A pair of 80 x 80 x 38 mm fans stands across the middle of a server, clamped between two identical walls. Design that wall: 4,000 a year.

Take x from the centreline, z from the floor's underside, and distances along the server from the face that touches the fans.

- Fans: axes at x = ±41, z = 42.2; bore 76; holes on a 71.5 square for 4.8 mm self-tapping screws; 230 g each.
- Partitions on both sides: inner faces at x = ±93.7. Each has a ledge with its top at z = 84.4, reaching in to x = ±83.5, with an M3 thread at x = ±88.3, 6.3 mm from the fans.
- Partition feet: from x = ±80 outward, up to z = 3.
- Floor top z = 1; lid underside z = 86.5.

The fans with both walls must lift out upward once the lid is off, using only a screwdriver.

To lift out upward, the unit should hang from the ledges and touch nothing below. The wall is a channel of 1 mm galvanised steel, punched and folded, with both flanges pointing away from the fans.

The top flange runs out at each end into an ear that lies on the ledge, held by one countersunk M3 screw from above. The ears stop 0.2 mm short of the partitions. The lower flange stiffens the bottom edge. It hangs 0.5 mm above the floor and ends at x = ±79, 1 mm inside the partition feet. Above z = 5 the wall widens to ±83 to back the fans fully.

A whole 76 mm opening would leave 0.7 mm above the lower bend, so it is cut off 36 mm above and below the axis, which leaves 2.7 mm. Each fan gets two countersunk screws, in its upper holes. With the second wall that makes four per fan. The wall is symmetrical, so the same piece turned round serves the other face.

CAD program (FreeCAD, mm):

```python
"""Fan wall. The face that touches the fans lies at y = 581, and the flanges point toward -y."""

import math

import FreeCAD as App
import Part
from FreeCAD import Vector

SIDES = (1, -1)

T = 1  # sheet, and inside bend radius
BEND = 2 * T
SINK_D, SINK_HOLE = 5, 3.6  # undercut countersunk M3 heads
FAN_SCREW_HEAD = 6.5
FAN_SCREW_HOLE = 5.2
FAN, FAN_DEEP, FAN_HOLES, FAN_BORE = 80, 38, 71.5, 76
AXIS_Z = 42.2  # of the fans
MID_FAN_X, MID_FAN_Y = 41, 600
FAN_WALL_Y = MID_FAN_Y - FAN_DEEP / 2 - T
FAN_WALL_SCREWS = [(s * MID_FAN_X + v * FAN_HOLES / 2, AXIS_Z + FAN_HOLES / 2) for s in SIDES for v in SIDES]
FAN_WALL_X = MID_FAN_X + 42
PSU_W = 73.5
PSU_X = 40.5
PSU_PLAY = 0.35
BAY_WALL_X = PSU_X + PSU_W / 2 + PSU_PLAY
TRAY_X = 93.5
CAGE_Z = 85.4
FOOT_X = BAY_WALL_X + 2.4
FAN_EAR_SCREWS = [(s * 88.3, FAN_WALL_Y - 5.3) for s in SIDES]

face = FAN_WALL_Y + T


def bent_sheet(half_x, flange, z, up, end_z):
    """Flange with its outside at z, bent into the wall, which runs on to end_z."""
    bend_y, bend_z = face - BEND, z + up * BEND
    c = math.sqrt(0.5)

    def p(y, z):
        return Vector(-half_x, y, z)

    edges = [
        Part.LineSegment(p(face - flange, z), p(bend_y, z)),
        Part.Arc(p(bend_y, z), p(bend_y + c * BEND, bend_z - up * c * BEND), p(face, bend_z)),
        Part.LineSegment(p(face, bend_z), p(face, end_z)),
        Part.LineSegment(p(face, end_z), p(face - T, end_z)),
        Part.LineSegment(p(face - T, end_z), p(face - T, bend_z)),
        Part.Arc(p(face - T, bend_z), p(bend_y + c * T, bend_z - up * c * T), p(bend_y, z + up * T)),
        Part.LineSegment(p(bend_y, z + up * T), p(face - flange, z + up * T)),
        Part.LineSegment(p(face - flange, z + up * T), p(face - flange, z)),
    ]
    profile = Part.Face(Part.Wire([e.toShape() for e in edges]))
    return profile.extrude(Vector(2 * half_x, 0, 0))


def countersunk(pos, direction, hole_d, head_d):
    """Cutter for a 90 degree countersunk hole through the sheet."""
    sink = Part.makeCone(head_d / 2, hole_d / 2, (head_d - hole_d) / 2, pos, direction)
    return sink.fuse(Part.makeCylinder(hole_d / 2, T, pos, direction))


foot = bent_sheet(FOOT_X - T, 9, 1.5, 1, AXIS_Z)

sheet = bent_sheet(FAN_WALL_X, 10, CAGE_Z, -1, 5)

ears = Part.makeBox(2 * TRAY_X, 10 - BEND - 0.6, T, Vector(-TRAY_X, face - 10, CAGE_Z - T))

fan_openings = [
    Part.makeCylinder(FAN_BORE / 2, T, Vector(s * MID_FAN_X, face - T, AXIS_Z), Vector(0, 1, 0)).common(
        Part.makeBox(FAN, T, 72, Vector(s * MID_FAN_X - FAN / 2, face - T, AXIS_Z - 72 / 2))
    )
    for s in SIDES
]

slots = [
    Part.makeBox(12, 2.5, T, Vector(i * 34 - 12 / 2, face - 6.5 - 2.5 / 2, CAGE_Z - T))
    for i in range(-2, 3)
]

screws = [
    countersunk(Vector(x, FAN_WALL_Y, z), Vector(0, 1, 0), FAN_SCREW_HOLE, FAN_SCREW_HEAD)
    for x, z in FAN_WALL_SCREWS
]
screws += [
    countersunk(Vector(x, y, CAGE_Z), Vector(0, 0, -1), SINK_HOLE, SINK_D)
    for x, y in FAN_EAR_SCREWS
]

wall = foot.multiFuse([sheet, ears]).removeSplitter()
for cutter in fan_openings + slots + screws:
    wall = wall.cut(cutter)

result = wall.removeSplitter()
Part.show(result)
```
